The elbows and knees of a lifting exoskeleton are driven by motors that turn a screw spindle directly. This part carries the motor's rotor ring on the spindle. Heights are from the upper face of the spindle's top ball bearing.

- Spindle: 8 mm journal. A 2 × 2 × 10 key is centred at 26.5 and stands 0.8 mm proud.
- Bearing: the part stands on its inner ring, which is 10 mm inside and 15 mm outside.
- Nut: an M8 nut on the spindle presses down at height 43 and clamps part and bearing together.
- Rotor ring: bore 26, outside 33.8, from height 10 to 43. It is glued on.
- Fixed parts leave a 21 mm bore around the part up to height 5.5.
- Torque: 1 N m continuous, 2 N m peak.
- Quantity: 120 a year.

Everything here is round about one axis except the key, so I turn it from 7075 bar and broach the keyway. A broach has to pass right through, so the keyway runs the full 43 mm.

The bore is 8.02 mm, a close slide on the journal. At 2 N m the key pushes with 2 / 0.004 = 500 N on about 7.4 mm², or 68 MPa, which 7075 takes easily.

The rotor sits on a drum of 25.97 mm, leaving 0.03 mm for glue. A 29 mm shoulder, 1.5 mm thick, sets its height.

Below the shoulder the hub narrows to 15 mm, which leaves 3 mm all round in the fixed 21 mm bore. The foot is 14 mm across, so it presses only on the bearing's inner ring. Nut, hub and bearing form one clamped stack.

The model, in build123d:

```python
"""Rotor hub. The upper face of the top ball bearing, from which the brief counts its heights, is at z = 19."""

import math
from types import SimpleNamespace
from build123d import *

LEAD_IN = 0.4
PRESS = 0.02
BLOCK_H = 20
SCREW_SEAT = 8
LINE_MOTOR = SimpleNamespace(stator=50, stack=33, coil=4, gap=35, rotor=26, stack_z=29, can=53.6, floor=4.5, can_top=68, cap_top=72, key=(2, 10, 1.2))


def top_at(z):
    return Plane.XY.offset(z)


def course(corners, closed=False):
    """Straights and arcs through corners (x, y) or (x, y, radius): each run has a start, a heading, a length and a curvature."""
    points, runs = [Vector(*c[:2]) for c in corners], []
    legs = [b - a for a, b in zip(points, points[1:] + points[:closed])]
    headings = [math.atan2(leg.Y, leg.X) for leg in legs]
    turns = [(headings[k % len(legs)] - headings[k - 1] + math.pi) % math.tau - math.pi for k in range(len(points))]
    cuts = [c[2] * math.tan(abs(turn) / 2) if len(c) > 2 else 0 for c, turn in zip(corners, turns)]
    for k, leg in enumerate(legs):
        n = (k + 1) % len(points)
        if (length := leg.length - cuts[k] - cuts[n]) > 1e-6:
            runs.append((points[k] + leg.normalized() * cuts[k], headings[k], length, 0))
        if cuts[n] > 1e-6:
            runs.append((points[n] - leg.normalized() * cuts[n], headings[k], abs(turns[n]) * corners[n][2], math.copysign(1 / corners[n][2], turns[n])))
    return runs


def along(run, s, aside=0):
    """The point s along a run and so far to its left."""
    start, heading, _, bend = run
    left = lambda a: Vector(-math.sin(a), math.cos(a))
    point = start + (left(heading) - left(heading + bend * s)) / bend if bend else start + Vector(math.cos(heading), math.sin(heading)) * s
    return point + left(heading + bend * s) * aside


def edges_of(runs, aside=0):
    return [Edge.make_three_point_arc(*(along(r, r[2] * f, aside) for f in (0, 0.5, 1))) if r[3] else Edge.make_line(along(r, 0, aside), along(r, r[2], aside)) for r in runs]


def facing_up(face):
    return face if face.normal_at().Z > 0 else -face


class Span(BaseSketchObject):
    """A rectangle between two pairs of coordinates."""

    def __init__(self, u0, u1, v0, v1, radius=0, mode=Mode.ADD):
        super().__init__(facing_up(Face(Wire(edges_of(course([(u0, v0, radius), (u1, v0, radius), (u1, v1, radius), (u0, v1, radius)], closed=True))))), mode=mode)


def half_section(*corners):
    """The sketch that a turned piece is revolved from: corners (diameter, z) or (diameter, z, chamfer)."""
    points, line = [Vector(c[0] / 2, c[1]) for c in corners], []
    for k, c in enumerate(corners):
        line += [points[k] + (points[n % len(points)] - points[k]).normalized() * c[2] for n in (k - 1, k + 1)] if len(c) > 2 else [points[k]]
    return Face(Wire.make_polygon([(p.X, 0, p.Y) for p in line]))


KEYWAY_TOP = SCREW_SEAT / 2 + 0.9

m, low, journal = LINE_MOTOR, BLOCK_H - 1, SCREW_SEAT
top, drum = m.stack_z + m.stack, m.rotor - 0.03
with BuildPart() as hub:
    revolve(half_section((journal + PRESS, low, 0.3), (14, low), (14, low + 1), (15, low + 1.5), (15, m.stack_z - 1.5), (m.rotor + 3, m.stack_z - 1.5), (m.rotor + 3, m.stack_z), (drum, m.stack_z), (drum, top, LEAD_IN),
                         (journal + PRESS, top, 0.3)), Axis.Z)
    with BuildSketch(top_at(low)):
        Span(-m.key[0] / 2, m.key[0] / 2, 0, KEYWAY_TOP)
    extrude(amount=top - low, mode=Mode.SUBTRACT)

result = hub.part
```
